- Encloses a submersible pump on a washer tub's side wall and guards its impeller.
- Datum: middle of a wall window; x forward, y up, z inward from this part's back.
- Back seals on a gasket covering x ±64, y -54 to 36. M4 studs: (±44, 19), (±44, -40).
- Pump: x -46 to 6, y -171 to -93, 58 mm deep; M4 studs at (-54, -110), (14, -110).
- Through the front side: 12 mm hose tail at y -133, z 40; two M4 bracket screws at y -92, z 29 and 51.
- M12 cable gland at (21, 7); M4 earth stud at (2, -4).
- A separate cover closes the inward side, with one M4 screw each side at y -72, z 68.
- Tub rim at y 57, tub floor at y -206; sludge settles there. Cleaner level: y -93.
- 10,000 a year.

One open-fronted cup can be seal face, pump mount and guard at once. I draw it from 1.21 mm DC01, trim and pierce it, and press in the studs and the cover's nuts, since a coat in their holes would keep them from seating. Then I powder coat it with their threads and the earth point masked. There is no seam to leak near the wiring.

It is 140 x 230 mm and 75 mm deep. The 6 mm floor radius leaves a flat 128 mm wide, exactly the gasket's width. In height it runs from y -187 to 43: below the pump, yet 19 mm above the tub floor, so sludge stays outside. The pump ends 59 mm from the back, which leaves about 16 mm in front of its intake for cleaner to flow in.

The depth is three times the 25 mm corner radius. The studs are self-clinching in 4 mm holes, so no screw heads lie under the gasket or the pump. The hose tail gets a 14 mm hole, and the cover's nuts clinch into 5.4 mm holes.

CAD program (build123d, mm):

```python
"""Pump housing."""

from build123d import *

SHEET = 1.21
THICK = 1.9
M4_HOLE = 4.5
CLINCH_HOLE = 5.4
STUD_HOLE = 4
MOUNT_STUDS = [(x, y) for y in (19, -40) for x in (-44, 44)]
HOUSING_W, HOUSING_L, HOUSING_H, HOUSING_R, HOUSING_FLOOR_R, HOUSING_Y = 140, 230, 75, 25, 6, -72
COVER_SCREW_Z = 68
PUMP_STUDS = [(-54, -110), (14, -110)]
OUTLET_Y = -133
OUTLET_Z = 40
TAIL_HOLE = 14
ELBOW_W = 26
SEAT_SCREW_H = 28
SEAT_SCREW_PITCH = 22
SEAT_Y = OUTLET_Y + ELBOW_W / 2
GLAND_HOLE = 12.2
LEAD_AT = (21, 7)
EARTH_AT = (2, -4)


def pad(length, width, corner, z, height, taper=0, radius=0):
    """A round-cornered block that rises (or hangs) from z and narrows, with its far edge rounded."""
    with BuildPart() as block:
        with BuildSketch(Plane((0, 0, z), (1, 0, 0), (0, 0, height))):
            RectangleRounded(length, width, corner)
        extrude(amount=abs(height), taper=taper)
        if radius:
            fillet(block.edges().group_by(Axis.Z)[-1 if height > 0 else 0], radius)
    return block.part


def cup_form(length, width, corner, depth, radius, s):
    """What a plain drawn cup encloses, s inside its outer face."""
    return pad(length - 2 * s, width - 2 * s, corner - s, depth, s - depth, radius=radius - s)


def punch(places, d, reach=2 * THICK):
    """Round holes through one wall of the piece that is being built."""
    with Locations(*places):
        Cylinder(d / 2, 2 * reach, mode=Mode.SUBTRACT)


SIDE = Rot(0, 90, 0)
TAIL_PORT = Pos(HOUSING_W / 2, OUTLET_Y, OUTLET_Z) * SIDE
SEAT_SCREWS = [Pos(HOUSING_W / 2, SEAT_Y + SEAT_SCREW_H, OUTLET_Z + side * SEAT_SCREW_PITCH / 2) * SIDE for side in (-1, 1)]
COVER_SCREWS = [Pos(side * HOUSING_W / 2, HOUSING_Y, COVER_SCREW_Z) * Rot(0, side * 90, 0) for side in (-1, 1)]


def housing_form(s):
    return Pos(0, HOUSING_Y) * cup_form(HOUSING_W, HOUSING_L, HOUSING_R, HOUSING_H, HOUSING_FLOOR_R, s)


with BuildPart() as housing:
    add(housing_form(0))
    add(housing_form(SHEET), mode=Mode.SUBTRACT)
    punch([*MOUNT_STUDS, *PUMP_STUDS, EARTH_AT], STUD_HOLE)
    punch([LEAD_AT], GLAND_HOLE)
    punch([TAIL_PORT], TAIL_HOLE)
    punch(SEAT_SCREWS, M4_HOLE)
    punch(COVER_SCREWS, CLINCH_HOLE)

result = housing.part
```
